Two upright posts at one end of a gantry need a tie at about half height, to stop them leaning sideways.

The posts are 90 x 90 mm slotted aluminium profile, 1,500 mm high, with 380 mm between their facing sides. Each face has two 10 mm slots, 22.5 mm either side of its middle. The tie's centre lies 820 mm above the posts' feet. Our standard corner brackets have 42 mm legs and one M8 screw in each leg, 22.5 mm from the corner.

When the carriage is driven hard it twists slightly and pushes the top of this end frame sideways with up to 450 N. That puts about 170 Nm into each end of the tie. Hands can reach it. One per machine, twelve machines a year.

What loads this tie is bending at its ends, so its depth matters more than its area. It is the same kind of slotted profile as the posts, 6063-T6, 90 x 90 mm, sawn to 380 mm.

Brackets above and below hold each end to its post. Their screws can only pull, so the tie tips about the far edge of its butted end, 90 + 22.5 = 112.5 mm from the post screw that pulls. The end moment then pulls with 170 / 0.1125 = 1.5 kN. A bar 45 mm deep would leave 67.5 mm and raise this to 2.5 kN on the same M8 slot nuts.

Its slots lie at the same 22.5 mm offsets as those of the posts, so the brackets fit without any drilling. Square ends butt on the post faces and set the gap. The cut edges are broken by 0.3 mm, because people touch this bar.

The model, in build123d:

```python
"""Mid tie, drawn standing on one end at the origin, its length along Z; in the frame it lies level between the posts."""

from build123d import *

Z = Vector(0, 0, 1)
BOTH = (-1, 1)
CUT = Mode.SUBTRACT
EDGE_BREAK = 0.3  # on cut edges that a hand meets
SERIES = {45: (10, 4.5, 20, 7.5, 12.5, 10.2, 2.2), 40: (8.2, 4.5, 18, 7, 12, 6.8, 2.3), 30: (8.2, 2, 16, 5.5, 9, 6.8, 1.8)}
BASE_H = 160
POST, POST_L, POST_X, POST_Y, BEAM_L = 90, 1500, 845, 235, 1800
INNER_X = POST_X - POST / 2
INNER_Y = POST_Y - POST / 2
POST_TOP = BASE_H + POST_L
BEAM_TOP = POST_TOP + POST
RISER_L = 135
SHELF_L = 1780
SHELF_TOP = BEAM_TOP + RISER_L + 45
GUIDE_H = 37
MAST_L = 860
TOP_BAR_L = 420
SEAT_CUT = 2
DECK_Z = BEAM_TOP + GUIDE_H - SEAT_CUT
DECK_T = 25
DECK_TOP = DECK_Z + DECK_T
CHAIN_ARM_L = 210
END_BAR_L = 650
SIDE_BAR_L = 1090
CROSS_BAR_L = 470
JAW_L = 2000
CHAIN_R = 80
CHAIN_ARM_TOP = SHELF_TOP + 2 * CHAIN_R


def break_edges(blank):
    """Chamfers both faces of a cut plate, or both ends of a sawn bar."""
    low, *_, high = blank.edges().filter_by(Plane.XY).group_by(Axis.Z)
    chamfer(low + high, EDGE_BREAK)


def profile_section(cell, nx, ny):
    mouth, lip, chamber, straight, depth, core, wall = SERIES[cell]
    w, h, floor = nx * cell, ny * cell, chamber / 2 - (depth - straight)
    xs, ys = ([(k - (n - 1) / 2) * cell for k in range(n)] for n in (nx, ny))
    half = [(floor, -depth), (chamber / 2, -straight), (chamber / 2, -lip), (mouth / 2, -lip), (mouth / 2, 1)]
    slots = [Location((x, s * h / 2), 90 - 90 * s) for x in xs for s in BOTH] + [Location((s * w / 2, y), -90 * s) for y in ys for s in BOTH]
    void, corner = cell - chamber - 2 * wall, (cell - chamber) / 2 - 2 * wall
    between = [Rot(0, 0, 90 * k) for k in range(4)] if ny == 2 else [Pos(x + cell / 2, 0) for x in xs[:-1]]
    wide, shoulder = (cell - core) / 2 - 1.4 * wall, h / 2 - straight - wall / 2
    hollow = [(wide, shoulder - wide + void / 2), (void / 2, shoulder), (void / 2, h / 2 - wall)]
    hollow = ([(wide, (cell - core) / 2 + wall)] if ny == 2 else [(x, -y) for x, y in hollow[::-1]]) + hollow
    with BuildSketch() as section:
        RectangleRounded(w, h, 2)
        with Locations(*slots):
            Polygon(*half, *[(-x, y) for x, y in half[::-1]], align=None, mode=CUT)
        with GridLocations(cell, cell, nx, ny):
            Circle(core / 2, mode=CUT)
        with GridLocations(w - 2 * wall - corner, h - 2 * wall - corner, 2, 2):
            Rectangle(corner, corner, mode=CUT)
        for place in between:
            with Locations(place):
                Polygon(*hollow, *[(-x, y) for x, y in hollow[::-1]], align=None, mode=CUT)
        if ny == 2:
            Rectangle(cell - core, cell - core, mode=CUT)
    return section.sketch


PROFILES = {
    "Post": (45, 2, 2, POST_L), "Beam": (45, 2, 2, BEAM_L), "Mid tie": (45, 2, 2, 2 * INNER_Y),
    "End tie": (45, 2, 1, 2 * INNER_Y), "Inner tie": (45, 1, 1, 2 * POST_Y),
    "Rack beam": (40, 2, 2, 2 * INNER_X), "Riser": (45, 2, 1, RISER_L), "Chain shelf": (45, 2, 1, SHELF_L),
    "Chain post": (45, 1, 1, CHAIN_ARM_TOP - 45 - DECK_TOP), "Chain arm": (45, 1, 1, CHAIN_ARM_L),
    "Mast profile": (40, 4, 1, MAST_L), "Mast top bar": (40, 1, 1, TOP_BAR_L),
    "Head end bar": (45, 2, 1, END_BAR_L), "Head side bar": (45, 2, 1, SIDE_BAR_L), "Head cross bar": (45, 2, 1, CROSS_BAR_L),
    "Jaw beam": (30, 3, 1, JAW_L),
}


def profile(name):
    *cells, length = PROFILES[name]
    with BuildPart() as bar:
        extrude(profile_section(*cells), length, dir=Z)
    return bar.part


stock = profile("Mid tie")

with BuildPart() as blank:
    add(stock)
    break_edges(blank)

result = blank.part
```
